A hand bender, made 4,000 times a year, needs the piece round which 15 mm soft copper tube is bent to a 48 mm centre radius, and which shows the angle up to 180°. From the pivot axis and the front of a 27 x 9.5 mm link behind it (z = 0), the tube's centre lies at z = 11 and its held leg at x = -48, laid in at a 35° slant; a shoe sweeps 49.5 mm from the axis, and the 11.94 mm pivot pin's 17 x 3 mm head must end flush. The link must stop 10° before the start and, by a tooth reaching 23 mm from the axis, 8° past the end; a handle's flat tongue seats at z = -10 with M6 screws at (-42, -35) and (-21, -31) and 5 mm spring pins at (-48, -47) and (-11, -25), passes 100 N m, and carries a hook whose underside is at z = 4.

The piece must guide the tube, carry the pivot and hold a handle against 100 N m, so I forge it in 6061-T6 aluminium, then mill and anodise it. The rim is 49 mm in radius, inside the shoe's sweep. Its groove has a 7.6 mm radius and is at least 7.6 mm deep, so the walls reach the tube's middle and keep it from spreading. Being an undercut, it is milled.

A straight wall at 35° lets the tube in, and a ledge at z = 3 passes 1 mm under the hook. The web is sunk to z = 12 to save metal, with a sloping wall that leaves 4.8 mm behind the groove. Ticks every 15° sit on the rim's top.

Behind, the pad for the tongue is milled away where the link swings, and the edges left standing are its two stops. The bore is 12 mm, with an 18.5 mm sink for the pin's head. The M6 threads are at least 13 mm deep, as aluminium wants a long engagement; the outer one opens through the ledge.

The part in FreeCAD (millimetres):

```python
"""Former."""

import math

import FreeCAD as App
import Part
from FreeCAD import Vector

BEND_R = 48
TUBE_Z = 11
GROOVE_R = 7.6
HELD_LEG, FREE_LEG = 66, 58
DRAFT = 3
POCKET_DRAFT = 7
EDGE_R = 1.5
BLEND_R = 2
CORNER_R = 3
STOCK = 1
TICK_DEPTH = 0.4
FORMER_PARTING, FORMER_TOP, RIM_R, NOSE_R = 1, 21.5, 49, 5
WALL_AT, WALL_INSIDE, WALL_ANGLE = 42, 34, 35  # the straight wall, along which the tube is laid in at a slant
BAY_AT, BAY_R, BAY_INSIDE = Vector(50, -56, 0), 53.5, 62.5  # the concave cut-away
WEB_Z, WEB_R, DISH_R, BOSS_R = 12, 31, 41, 13
LEDGE_Z, PAD_Z, LEDGE_R = 3, -10, 8
LEDGE = [
    Vector(x, y, 0)
    for x, y in [(-40, 8), (-53, -7), (-56, -28), (-56, -69), (-24, -48), (-8, -52), (-15, -20)]
]
DIAL_STEP, DIAL_MAIN, DIAL_R, DIAL_TICKS = 15, 45, 46, (2, 4)
SCREWS = [(-42, -35), (-21, -31)]
SCREW_D = 6
SCREW_CORE = 5
SCREW_THREAD = 15
SCREW_DRILLED = 17.5
DOWELS = [(-48, -47), (-11, -25)]
DOWEL_D = 5
LINK_L = 78.5
LINK_W = 27
OVERBEND = 8
BACKSWING = 10
TOOTH_L = 23
TRACK_R = 6
BORE_D = 12
LINK_ROOM = 1.5
CENTRE_HEAD = (17, 3)
CENTRE_SINK_D = 18.5
CENTRE_SEAT = FORMER_TOP - CENTRE_HEAD[1]

ORIGIN = Vector(0, 0, 0)
UP = Vector(0, 0, 1)


def polar(r, angle):
    return Vector(r * math.cos(math.radians(angle)), r * math.sin(math.radians(angle)), 0)


def tan(angle):
    return math.tan(math.radians(angle))


def near(shape, x, y, z=0):
    """The edge whose middle is nearest to the point."""
    return min(shape.Edges, key=lambda e: e.CenterOfMass.distanceToPoint(Vector(x, y, z)))


def level(shape, z):
    """The edges that lie at that height."""
    return [e for e in shape.Edges if abs(e.CenterOfMass.z - z) < 1e-4]


def turned(part, angle):
    return part.rotated(ORIGIN, UP, angle)


def leaving(start, way, centre, r):
    """The point where a line, followed along its unit vector, leaves a circle."""
    foot = start + way * way.dot(centre - start)
    return foot + way * math.sqrt(r**2 - (centre - foot).Length ** 2)


def crossing(a, ra, b, rb):
    """The point where two circles cross, on the left as seen from a to b."""
    d = a.distanceToPoint(b)
    way = (b - a).normalize()
    return leaving(a + way * ((ra**2 - rb**2 + d**2) / (2 * d)), Vector(-way.y, way.x, 0), a, ra)


def corner_centre(point, before, after, r):
    """The centre of the round in the corner of two lines."""
    p, q = (before - point).normalize(), (after - point).normalize()
    return point + (p + q) * (r / p.cross(q).Length)


def outline(plan, z, inset=0):
    """The wire along the arcs of a plan and the tangents between them.

    A plan lists centres and radii anticlockwise; the radius of a hollow arc is negative.
    """
    normals = []
    for (a, ra), (b, rb) in zip(plan, plan[1:] + plan[:1]):
        lean = round((ra - rb) / a.distanceToPoint(b), 9)
        normals.append(math.atan2(b.y - a.y, b.x - a.x) - math.acos(lean))
    arcs = []
    for i, (centre, r) in enumerate(plan):
        start, end = normals[i - 1], normals[i]
        if r > 0:
            turn = (end - start) % (2 * math.pi)
        else:
            turn = -((start - end) % (2 * math.pi))
        arcs.append([
            centre + Vector((r - inset) * math.cos(t), (r - inset) * math.sin(t), z)
            for t in (start, start + turn / 2, end)
        ])
    edges = []
    for arc, following in zip(arcs, arcs[1:] + arcs[:1]):
        edges.append(Part.Arc(*arc).toShape())
        if arc[2].distanceToPoint(following[0]) > 1e-6:
            edges.append(Part.makeLine(arc[2], following[0]))
    return Part.Wire(edges)


def drafted(plan, z, end, draft):
    """The plan taken from one height to another, narrowing with the draft."""
    return Part.makeLoft([outline(plan, z), outline(plan, end, abs(end - z) * tan(draft))], True, True)


def tick(angle):
    """An engraved vee groove."""
    length = DIAL_TICKS[angle % DIAL_MAIN == 0]
    plan = [(Vector(DIAL_R - length, 0, 0), TICK_DEPTH), (Vector(DIAL_R, 0, 0), TICK_DEPTH)]
    return turned(drafted(plan, FORMER_TOP, FORMER_TOP - 0.9 * TICK_DEPTH, 45), angle)


def former_outline():
    along_wall = polar(1, 90 + WALL_ANGLE)
    heel = leaving(polar(WALL_AT - 2 * NOSE_R, 180 + WALL_ANGLE), along_wall, ORIGIN, RIM_R - 2 * NOSE_R)
    nose = leaving(polar(WALL_AT - NOSE_R, 180 + WALL_ANGLE), along_wall, BAY_AT, BAY_R + NOSE_R)
    tip = crossing(ORIGIN, RIM_R - CORNER_R, BAY_AT, BAY_R + CORNER_R)
    return [(ORIGIN, RIM_R), (heel, 2 * NOSE_R), (nose, NOSE_R), (BAY_AT, -BAY_R), (tip, CORNER_R)]


def ledge_outline():
    # the first corner and the last two are buried in the former
    radii = [CORNER_R, CORNER_R, LEDGE_R, CORNER_R, -LEDGE_R, CORNER_R, CORNER_R]
    return [
        (corner_centre(LEDGE[i], LEDGE[i - 1], LEDGE[(i + 1) % len(LEDGE)], abs(r)), r)
        for i, r in enumerate(radii)
    ]


def former_pocket():
    depth = FORMER_TOP - WEB_Z
    dish = turned(Part.makeCone(WEB_R, DISH_R, depth, Vector(0, 0, WEB_Z)), -WALL_ANGLE)

    # the boss, running into the wall of the bay
    boss_side, bay_side = BOSS_R + CORNER_R, BAY_INSIDE + CORNER_R
    island = [
        (ORIGIN, BOSS_R),
        (crossing(BAY_AT, bay_side, ORIGIN, boss_side), -CORNER_R),
        (BAY_AT, BAY_INSIDE),
        (crossing(ORIGIN, boss_side, BAY_AT, bay_side), -CORNER_R),
    ]
    island = drafted(island, FORMER_TOP, WEB_Z, -POCKET_DRAFT)

    # the straight wall
    section = [
        (WALL_INSIDE, FORMER_TOP),
        (2 * RIM_R, FORMER_TOP),
        (2 * RIM_R, WEB_Z),
        (WALL_INSIDE - depth * tan(POCKET_DRAFT), WEB_Z),
        (WALL_INSIDE, FORMER_TOP),
    ]
    wall = Part.Face(Part.makePolygon([Vector(x, -2 * RIM_R, z) for x, z in section]))
    wall = turned(wall.extrude(Vector(0, 4 * RIM_R, 0)), 180 + WALL_ANGLE)

    pocket = dish.cut(island).cut(wall)
    upright = [
        e
        for e in pocket.Edges
        if abs(e.Vertexes[0].Z - e.Vertexes[-1].Z) > 1e-3
        and math.hypot(e.CenterOfMass.x, e.CenterOfMass.y) > WEB_R
    ]
    pocket = pocket.makeFillet(BLEND_R, upright)
    return pocket.makeFillet(EDGE_R, level(pocket, WEB_Z))


def former_back():
    """The pad for the handle's tongue."""
    rim, heel, nose, bay, tip = former_outline()

    # the rounds where the ledge runs into the former, at the heel and at the wall
    way = (LEDGE[1] - LEDGE[0]).normalize()
    at_heel = leaving(LEDGE[0] + Vector(way.y, -way.x, 0) * NOSE_R, way, heel[0], heel[1] + NOSE_R)
    normal = polar(1, 180 + WALL_ANGLE)
    side = LEDGE[5] - LEDGE[4]
    meeting = LEDGE[4] + side * ((WALL_AT - normal.dot(LEDGE[4])) / normal.dot(side))
    at_wall = corner_centre(meeting, LEDGE[4], meeting + polar(1, WALL_ANGLE - 90), NOSE_R)

    plan = [rim, heel, (at_heel, -NOSE_R), *ledge_outline()[1:5], (at_wall, -NOSE_R), nose, bay, tip]

    riser = [(-LINK_W / 2, PAD_Z - STOCK), (STOCK - LINK_W / 2, -STOCK)]
    section = [
        (-2 * RIM_R, 2 * PAD_Z),
        (-2 * RIM_R, PAD_Z - STOCK),
        *riser,
        (2 * RIM_R, -STOCK),
        (2 * RIM_R, 2 * PAD_Z),
        (-2 * RIM_R, 2 * PAD_Z),
    ]
    step = Part.Face(Part.makePolygon([Vector(-2 * RIM_R, y, z) for y, z in section]))
    step = step.extrude(Vector(4 * RIM_R, 0, 0))
    step = step.makeFillet(CORNER_R, [near(step, 0, *riser[0]), near(step, 0, *riser[1])])

    back = drafted(plan, FORMER_PARTING, PAD_Z - STOCK, DRAFT).cut(step)
    # the rim, and all that runs on from it
    return back.makeFillet(EDGE_R, [near(back, 0, 2 * RIM_R / math.pi, -STOCK)])


def former_forging():
    ledge = drafted(ledge_outline(), FORMER_PARTING, LEDGE_Z, DRAFT)
    ledge = ledge.makeFillet(EDGE_R, level(ledge, LEDGE_Z))

    forging = drafted(former_outline(), FORMER_PARTING, FORMER_TOP, DRAFT).cut(former_pocket())
    forging = forging.makeFillet(EDGE_R, level(forging, FORMER_TOP))
    forging = forging.fuse(ledge).removeSplitter()

    # the foot of the wall, from end to end
    foot = polar(WALL_AT, 180 + WALL_ANGLE)
    forging = forging.makeFillet(BLEND_R, [near(forging, foot.x, foot.y, LEDGE_Z)])
    return forging.fuse(former_back()).removeSplitter()


def drilled(d, depth):
    """A blind hole along +z with the point of a 140 degree drill."""
    section = [(0, 0), (d / 2, 0), (d / 2, depth), (0, depth + d / 2 / tan(70)), (0, 0)]
    return Part.Face(Part.makePolygon([Vector(x, 0, z) for x, z in section])).revolve(ORIGIN, UP, 360)


# groove for 15 mm tube
low = Vector(-BEND_R, 0, TUBE_Z - GROOVE_R)
high = Vector(-BEND_R, 0, TUBE_Z + GROOVE_R)
outwards = Vector(-2 * GROOVE_R, 0, 0)
bottom = Part.Arc(low, Vector(-BEND_R + GROOVE_R, 0, TUBE_Z), high).toShape()
opening = Part.makePolygon([high, high + outwards, low + outwards, low])
profile = Part.Face(Part.Wire([bottom, *opening.Edges]))
held_leg = profile.extrude(Vector(0, -HELD_LEG, 0))
free_leg = turned(profile, 180).extrude(Vector(0, -FREE_LEG, 0))
groove = profile.revolve(ORIGIN, Vector(0, 0, -1), 180).multiFuse([held_leg, free_leg]).removeSplitter()

# the link's track, between a stop for its edge and one for its tooth
track = Part.makeCylinder(LINK_W / 2 + LINK_ROOM, -2 * PAD_Z, Vector(0, 0, 2 * PAD_Z))
edge_stop = Part.makeBox(2 * LINK_L, LINK_L, -2 * PAD_Z, Vector(-LINK_L, -LINK_W / 2, 2 * PAD_Z))
tooth_stop = Part.makeBox(LINK_L, LINK_L, -2 * PAD_Z, Vector(0, -TOOTH_L - TRACK_R, 2 * PAD_Z))
tooth_stop = tooth_stop.makeFillet(TRACK_R, level(tooth_stop, PAD_Z))
track = track.multiFuse([turned(edge_stop, BACKSWING), turned(tooth_stop, -OVERBEND)]).removeSplitter()

former = former_forging().cut(groove).cut(track)
former = former.cut(
    Part.makeBox(8 * RIM_R, 8 * RIM_R, 2 * STOCK, Vector(-4 * RIM_R, -4 * RIM_R, PAD_Z - 2 * STOCK))
)  # seat of the tongue

for x, y in SCREWS:
    former = former.cut(drilled(SCREW_CORE, SCREW_DRILLED).translated(Vector(x, y, PAD_Z)))
    former = former.cut(Part.makeCylinder(SCREW_D / 2, SCREW_THREAD, Vector(x, y, PAD_Z)))
for x, y in DOWELS:
    former = former.cut(drilled(DOWEL_D, SCREW_DRILLED).translated(Vector(x, y, PAD_Z)))

former = former.cut(Part.makeCylinder(BORE_D / 2, 2 * FORMER_TOP, Vector(0, 0, -FORMER_TOP)))
former = former.cut(
    Part.makeCylinder(CENTRE_SINK_D / 2, FORMER_TOP - CENTRE_SEAT, Vector(0, 0, CENTRE_SEAT))
)

for angle in range(0, 181, DIAL_STEP):
    former = former.cut(tick(angle))

result = former
Part.show(result)
```
